Metal powder is blown sideways into the jet of a plasma gun, just after it leaves an 8 mm nozzle, and this small nozzle brings it there. Distances count from the jet's axis. The gun's aluminium collar has a free space out to 17 mm, then a wall with an M8 thread up to a flat at 30 mm. This flat is the floor of a slot, 18 mm wide along the jet, and the collar's outside lies at 43 mm. Outside, a steel pipe of 5 mm with a 3 mm bore brings the powder and is to be joined at 40 mm or beyond. The tip must stand at least 4 mm clear of the jet's edge, yet close enough for the powder to enter it. Heat from the jet is fierce and the powder is abrasive. Two hundred are needed each year.

Copper carries the heat from the tip back into the collar faster than steel would, so the injector is turned from it. The tip ends 9 mm from the jet's axis, which leaves 5 mm to the edge of an 8 mm jet.

The bore is 3 mm, the same as the pipe's, and the pipe is brazed into a socket 8 mm deep, so the powder meets no step on which to build up. At the tip the outside is 6 mm, a wall of 1.5 mm.

An M8 thread fills the collar's wall, with a run-out groove behind it, and a 13 mm head seats on the flat at 30 mm. That shoulder fixes the tip's distance without any setting, and passes heat to the collar. The whole piece is 39 mm long.

A plain round head would give a spanner no hold, and the shoulder couldn't be drawn tight. So the head has two flats, 10 mm across, over its outer 6 mm; 5 mm of that stands clear of the collar, for a thin spanner.

The model, in build123d:

```python
"""Powder injector."""

import math
from collections import namedtuple
from build123d import *

X = Vector(1, 0, 0)
Y = Vector(0, 1, 0)
Z = Vector(0, 0, 1)
PITCH = {2: 0.4, 3: 0.5, 4: 0.7, 5: 0.8, 6: 1, 8: 1.25, 10: 1.5, 12: 1.75, 16: 2}  # ISO coarse
TAP_DRILL = {2: 1.6, 3: 2.5, 4: 3.3, 5: 4.2, 6: 5, 8: 6.8, 10: 8.5, 12: 10.2, 16: 14}
EDGE = 0.5  # lead-in on seats, spigots and shaft ends
Holes = namedtuple("Holes", "face points d depth kind sink", defaults=("drill", None))
Turned = namedtuple("Turned", "outside inside grooves", defaults=((), ()))
CENTRE = [(0, 0)]


def facing(at, normal, x=None):
    """A face through a point. Its own x is the piece's x, or the piece's y where it looks along x."""
    return Plane(origin=at, z_dir=normal, x_dir=x or (Y if abs(normal.X) > 0.9 else X))


def places(holes, lift=0):
    """Where the screws of a pattern sit, lifted by what they clamp."""
    return [holes.face.location * Pos(*p, lift) for p in holes.points]


def steps(z, *runs, bore=False, edge=EDGE):
    """A half section from z on. A run is (diameter, end), or (diameter, diameter at the end, end) for a cone. Sharp edges are chamfered."""
    points, way = [], 1 if bore else -1
    for k, run in enumerate(runs):
        r0, r1, end = run[0] / 2, run[-2] / 2, run[-1]
        before = way * (runs[k - 1][-2] / 2 - r0) if k else 2 * edge
        after = way * (runs[k + 1][0] / 2 - r1) if k < len(runs) - 1 else 2 * edge
        a, b = ((edge if gap > 1.2 * edge else max(gap, 0)) * (r0 == r1 > 0) for gap in (before, after))
        points += [(r0 + way * a, z), (r0, z + a), (r1, end - b), (r1 + way * b, end)]
        z = end
    return [p for k, p in enumerate(points) if not k or math.dist(p, points[k - 1]) > 1e-6]


SUNK_HEAD = (11.2, 3.1)  # ISO 10642 M5: diameter, height
JET_ROOM = 34
POWDER_AT = 122
NOTCH_FLOOR = 30
COLLAR_PORT = Holes(facing((NOTCH_FLOOR, 0, POWDER_AT), X), CENTRE, 8, NOTCH_FLOOR - JET_ROOM / 2 + 1, "tap through")  # the powder enters the free jet
POWDER_D = 5
POWDER_FROM = 40
INJECTOR_TIP = 9  # from the jet's axis
FLATS, FLATS_FROM = 10, 42  # across the head, and from there to its end; a thin spanner holds them just outside the collar
INJECTOR = Turned(steps(INJECTOR_TIP, (6, JET_ROOM / 2), (COLLAR_PORT.d, NOTCH_FLOOR), (13, 48)), steps(INJECTOR_TIP, (3, POWDER_FROM), (POWDER_D + 0.1, 48), bore=True, edge=0), [(6.2, NOTCH_FLOOR - 2, NOTCH_FLOOR)])


def cutter(h):
    """The room that one hole of a pattern takes, below its face."""
    r, deep = h.d / 2, -h.depth
    if h.kind == "tap":
        core, tip = TAP_DRILL[h.d] / 2, deep - 2 * PITCH[h.d]
        section = [(r, 0), (r, deep), (core, deep), (core, tip), (0, tip - 0.36 * core)]
    elif h.kind == "blind":
        section = [(r, 0), (r, deep), (0, deep - 0.6 * r)]
    elif h.kind == "countersink":
        section = [(SUNK_HEAD[0] / 2, 0), (r, r - SUNK_HEAD[0] / 2), (r, deep), (0, deep)]
    elif h.kind == "seat":
        section = [(r + EDGE, 0), (r, -EDGE), (r, deep), (0, deep)]
    else:
        section = [(r, 0), (r, deep), (0, deep)]
    mouth = [(0, h.sink[1]), (h.sink[0] / 2, h.sink[1]), (h.sink[0] / 2, 0)] if h.sink else [(0, 0)]
    return Solid.revolve(Face(Wire.make_polygon([(a, 0, b) for a, b in mouth + section])), 360, Axis.Z)


def sink(*patterns):
    """Cuts patterns of holes into the piece that is being built."""
    add([cutter(h).moved(place) for h in patterns for place in places(h)], mode=Mode.SUBTRACT)


def turned(shape, *patterns):
    """A turned piece about z, with its holes."""
    inside = shape.inside or [(0, shape.outside[0][1]), (0, shape.outside[-1][1])]
    with BuildPart() as piece:
        with BuildSketch(Plane.XZ):
            Polygon(*shape.outside, *inside[::-1], align=None)
            for d, low, high in shape.grooves:
                with Locations((d / 2, low)):
                    Rectangle(d, high - low, align=Align.MIN, mode=Mode.SUBTRACT)
        revolve(axis=Axis.Z)
        if patterns:
            sink(*patterns)
    return piece.part


def make_powder_injector():
    with BuildPart() as injector:
        add(turned(INJECTOR))
        with Locations(*[facing(way * FLATS / 2 + Z * FLATS_FROM, way, Z) for way in (X, -X)]):
            Box(2 * FLATS, 2 * FLATS, FLATS, align=(Align.MIN, Align.CENTER, Align.MIN), mode=Mode.SUBTRACT)
    return injector.part


result = make_powder_injector()
```
